- Stiffens the free edge of a light machine door, folded from 1.5 mm sheet, 323 wide and 604 high. The door must shut evenly on soft foam.
- Datum: the door's free edge and its mid-height; distances measured toward the hinges.
- Held shut by a magnet at the top and one at the bottom of the free edge. It is pulled open at a handle near that edge with about 40 N.
- Handle screws: heads 8.5 mm across, centred 30.5 mm from the edge, at ±234 mm height.
- A light trap and its foam fill the first 14.5 mm from the edge.
- The doorway behind runs from 288 mm below mid-height to 266 above; the stile may enter it.
- The edge should stay straight within 0.5 mm.
- 600 a year.

With magnets at its ends and the pull between them, the free edge both bends and twists. A closed section answers both. I use box tube 10 x 20 x 1.5 mm in S235, sawn to length and welded to the sheet.

Slit open, the same metal would have a torsion constant of about 56 mm⁴; closed, it has some 2800. Stood on its narrow side, 20 mm deep, it sags 0.27 mm under 40 N at mid-height, reckoned over the door's full 604 mm (40 x 604³ / (48 x 210 000 x 3250)) and without help from the sheet.

The width is set by what lies beside it. Between the light trap and the heads of the handle screws there are less than 12 mm, and a 10 mm tube fits with a little air on both sides. At 520 mm long it passes into the doorway without touching top or sill.

CAD program (CadQuery, mm):

```python
"""Door stile.

Drawn from one end, not from the brief's datum: x runs along the door's height, y across its width, z inward from the sheet.
The door's mid-height lies at x = 260, its free edge at y = 20.
"""

import cadquery as cq

SKIN = 1.5
STILE = (10, 20, SKIN)
STILE_L = 520

section = STILE
length = STILE_L

w, h, wall = section
tube = (
    cq.Workplane("XY")
    .box(length, w, h, centered=(False, True, False))
    .edges("|X")
    .fillet(2 * wall)
)
bore = (
    cq.Workplane("XY", origin=(0, 0, wall))
    .box(length, w - 2 * wall, h - 2 * wall, centered=(False, True, False))
    .edges("|X")
    .fillet(wall)
)

result = tube.cut(bore)
```
